- Straight structural member of a walking block robot, used in its side walls and as the outer layer of some legs.
- Eleven joints in line, at 0, 8, 16 … 80 mm from the first. Each is the kit's hole: 4.9 mm, with a counterbore 6.2 mm across and 0.8 mm deep in both faces.
- The holes take pins of 4.8 mm with friction ribs 4.98 mm across. In some places a cross axle turns in them.
- Neighbouring beams lie every 8 mm, beside it and on both faces, so its room is 88 × 8 × 8 mm.
- Design load: 0.48 N m at the seventh hole, bending it in the plane square to the holes, when a leg jams.
- Dry rooms; children push it on and pull it off many times.
- 14 per robot, 6 dark and 8 orange: 420,000 a year.

At 420,000 a year and in two colours, this is a moulding, and ABS takes repeated pin fits without cracking. The beam is 87.4 mm long, 7.4 mm wide and 7.8 mm thick, so it clears every neighbour in the 8 mm grid.

It parts in its middle plane. The outside tapers by 0.6° towards both faces, and each hole is narrowest in the middle, so both mould halves draw.

Solid plastic between the holes would sink. Waisted recesses 2.8 mm deep in both faces leave a 2.2 mm web there, 1.1 mm side walls and a ring of about 1.25 mm round each hole.

The weakest section is through a hole and its counterbores, with a section modulus of 46 mm³. The jam load gives 480 N mm / 46 mm³ = 10 MPa, about a quarter of what ABS bears before it yields.

The part in CadQuery (millimetres):

```python
"""Beam 11."""

import math
import cadquery as cq

PITCH = 8
PLAY = 0.1  # each piece stays this far inside its grid cell
BEAM_W, BEAM_T = 7.4, 7.8
HOLE_D, CBORE_D, CBORE_H = 4.9, 6.2, 0.8  # the system's pin hole
DRAFT = 0.6
SLOPE = math.tan(math.radians(DRAFT))
RECESS_W, RECESS_RING, RECESS_H = 5.2, 7.4, 2.8  # waisted recess between two holes


def turned(*profile):
    """A solid of revolution about Z from (radius, z) points."""
    return cq.Workplane("XZ").polyline(profile).close().revolve(360, (0, 0), (0, 1))


def pin_hole(beyond=PLAY):
    """The pin hole with both counterbores, narrowest in its middle."""
    seat, mouth = BEAM_T / 2 - CBORE_H, BEAM_T / 2 + beyond
    half = [(HOLE_D / 2 + SLOPE * seat, seat), (CBORE_D / 2, seat), (CBORE_D / 2 + SLOPE * (mouth - seat), mouth), (0, mouth)]
    return turned(*[(r, -z) for r, z in half[::-1]], (HOLE_D / 2, 0), *half)


def row(count):
    return [(k * PITCH, 0) for k in range(count)]


def between(a, b):
    return ((a[0] + b[0]) / 2, (a[1] + b[1]) / 2)


def waisted(plane, inset=0):
    """The outline of a recess, drawn in by inset on all sides."""
    y = RECESS_W / 2 - inset
    ring = RECESS_RING / 2 + inset
    x = PITCH / 2 - math.sqrt(ring**2 - y**2)
    waist = PITCH / 2 - ring
    return (
        plane.moveTo(-x, -y)
        .lineTo(x, -y)
        .threePointArc((waist, 0), (x, y))
        .lineTo(-x, y)
        .threePointArc((-waist, 0), (-x, -y))
        .close()
    )


def recesses():
    """The waisted recess between two holes, in both faces."""
    floor = waisted(cq.Workplane("XY", origin=(0, 0, BEAM_T / 2 - RECESS_H)), SLOPE * RECESS_H)
    recess = waisted(floor.workplane(offset=RECESS_H)).loft(ruled=True)
    return recess.mirror("XY", union=True)


def placed(tool, points):
    """Copies of a tool at the given points."""
    shape = tool.val()
    return cq.Workplane("XY").pushPoints(points).eachpoint(lambda loc: shape.moved(loc), True)


holes = row(11)

part = (
    cq.Workplane("XY")
    .pushPoints([between(holes[0], holes[-1])])
    .slot2D(math.dist(holes[0], holes[-1]) + BEAM_W, BEAM_W)
    .extrude(BEAM_T / 2, taper=DRAFT)
    .mirror("XY", union=True)
    .cut(placed(pin_hole(), holes))
    .cut(placed(recesses(), [between(a, b) for a, b in zip(holes, holes[1:])]))
)

result = part
```
